This piece connects a small flask to the glass splash trap of a rotary evaporator and carries solvent vapour upwards. Taking its lower tip as datum, it enters a ground 14/20 socket: 14.5 mm across at 20 mm, tapering 1:10 on diameter down to the tip. A joint clip closes on a 13.3 mm neck for 6 mm, starting no more than 2 mm behind the taper. At 27.5 mm the piece is fused to a borosilicate tube of 13.3 mm outside and 9.7 mm bore. The joint must hold full vacuum, the bore must be 8 mm or more, and a flask pulls sideways with 2.12 N, 60 mm below the tip. It meets acetone and dichloromethane and is made 2,000 times a year.

Fusing to borosilicate tube calls for the same glass, 3.3. The blank is tooled on the end of heavy-wall tube. Its taper is ground only after fusing and annealing, so heat can't distort the finished joint.

The bore narrows from 9.7 mm at the shank to 8.5 mm at the tip. Carried straight through, 9.7 mm would leave a tip wall of 1.4 mm; this way it is 2 mm, enough for a 0.4 mm chamfer outside and a 0.5 mm radius inside.

Behind the taper the glass drops 0.6 mm a side over 0.8 mm of length. That ledge holds the clip and lets the grinding wheel run out. A 1.8 mm radius eases the ledge into the shank, the slenderest section outside the joint. There the flask gives 2.12 × 87.5 = 186 N·mm, and over 166 mm³ that is 1.1 MPa. The seam is 7.5 mm from the taper, to keep the flame off the ledge.

CAD program (build123d, mm):

```python
"""Cone."""

from build123d import *

TAPER = 1 / 10  # on the diameter, ASTM E676
WALL = 1.8  # the same on both sides of every seam
CONE_D, CONE_L = 14.5, 20  # 14/20 inner joint, for the flask
TIP_D = CONE_D - TAPER * CONE_L
TIP_BORE, TIP_CHAMFER, TIP_R = 8.5, 0.4, 0.5  # chamfered outside, fire-polished inside
LEDGE_H, LEDGE_R = 0.8, 1.8  # the lower clip bears on this ledge
WAIST_D = 13.3
WAIST_BORE = WAIST_D - 2 * WALL
WAIST_SEAM = 27.5  # at the top of the waist, so that the flame spares the ledge


def cone_profiles(stock=0):
    """Outside and bore; stock 0 gives the finished ground taper, the blank needs more for grinding."""
    outside = [
        (TIP_D / 2 + stock, 0),
        (CONE_D / 2 + stock, CONE_L),
        (WAIST_D / 2, CONE_L + LEDGE_H, LEDGE_R),
        (WAIST_D / 2, WAIST_SEAM),
    ]
    bore = [(TIP_BORE / 2, 0, TIP_R), (WAIST_BORE / 2, CONE_L), (WAIST_BORE / 2, WAIST_SEAM)]
    return outside, bore


def wall_section(outside, bore):
    """The glass between two profiles."""
    with BuildSketch() as section:
        with BuildLine():
            for profile in (outside, bore):
                for start, end in zip(profile, profile[1:]):
                    if len(end) == 4:
                        ThreePointArc(start[:2], end[2:], end[:2])
                    else:
                        Line(start[:2], end[:2])
            Line(outside[0][:2], bore[0][:2])
            Line(outside[-1][:2], bore[-1][:2])
        make_face()
        for r, z, radius in (corner for corner in outside + bore if len(corner) == 3):
            fillet(section.vertices().sort_by_distance((r, z))[0], radius)
    return section.sketch


with BuildPart() as cone:
    with BuildSketch(Plane.XZ):
        add(wall_section(*cone_profiles()))
    revolve(axis=Axis.Z)
    chamfer(cone.faces().sort_by(Axis.Z)[0].outer_wire().edges(), TIP_CHAMFER)

result = cone.part
```
